- Carries the electronics above the battery in a robot's dry box.
- Datum: the box's front edge on its centre line. Sizes are across and aft.
- It rests on six posts with M3 threads: ±63 at 35, 147 and 253 aft.
- Two circuit boards on M3 spacers: ±45 at 43, 113, 127 and 197 aft.
- Power module, M3: ±27 at 247. Radio: −48 at 224 and 260. Charger: 29 and 63 at 232.
- It goes in through a hatch 144 wide, from 20 to 293 aft.
- Screw heads on the battery's clamp end 1.6 mm below the post tops.
- Leads rise behind it to plugs on the modules. What lies beneath should stay visible.
- Light load, about 0.2 kg; dry air. Five yearly.

Clear acrylic lets a loose plug or water on the floor be seen without lifting the electronics. It also insulates the boards. Laser cutting makes the outline and all holes in one pass, with no tool.

The deck is 138 mm wide, so it passes the hatch with 3 mm on each side. It runs from 29 to 268 mm aft, which leaves 25 mm of open hatch behind it for leads and fingers.

Six supports keep the unsupported lengths to 112 mm along the deck and 126 mm across. For the light load 3 mm of sheet is enough. The sheet is flat underneath, because there is only 1.6 mm above the battery clamp's screws.

All 20 holes are 3.4 mm, for M3: six for the posts, eight for the boards' spacers and six for the modules. The corners are rounded to 6 mm, so they don't catch leads as the deck goes in.

CAD program (CadQuery, mm):

```python
"""Deck. x runs to the robot's left, and y aft from a point 82 mm ahead of the box's front edge."""

import cadquery as cq

DECK_W = 138
DECK_Y = (111, 350)
DECK_T = 3
DECK_HOLES = [(s * 63, y) for s in (-1, 1) for y in (117, 229, 335)]
BOARD_HOLES = [(i * 45, k * 35) for i in (-1, 1) for k in (-1, 1)]
SAFETY_Y = 160
MASTER_Y = 244
POWER_Y = 329
POWER_EAR_X = 27
RADIO_AT = (-48, 324)
RADIO_EAR_Y = 18
CHARGER_AT = (46, 314)
CHARGER_EAR_X = 17
CLEAR = {3: 3.4, 4: 4.5, 8: 8.2}  # clearance holes
SPACERS = [(x, y0 + y) for y0 in (SAFETY_Y, MASTER_Y) for x, y in BOARD_HOLES]
MODULE_HOLES = [(s * POWER_EAR_X, POWER_Y) for s in (-1, 1)] + [(RADIO_AT[0], RADIO_AT[1] + s * RADIO_EAR_Y) for s in (-1, 1)]
MODULE_HOLES += [(CHARGER_AT[0] + s * CHARGER_EAR_X, CHARGER_AT[1]) for s in (-1, 1)]

holes = (
    cq.Workplane("XY")
    .pushPoints(DECK_HOLES + SPACERS + MODULE_HOLES)
    .circle(CLEAR[3] / 2)
    .extrude(DECK_T)
)

deck = (
    cq.Workplane("XY", origin=(0, sum(DECK_Y) / 2, 0))
    .rect(DECK_W, DECK_Y[1] - DECK_Y[0])
    .extrude(DECK_T)
    .edges("|Z")
    .fillet(6)
    .cut(holes)
)

result = deck
```
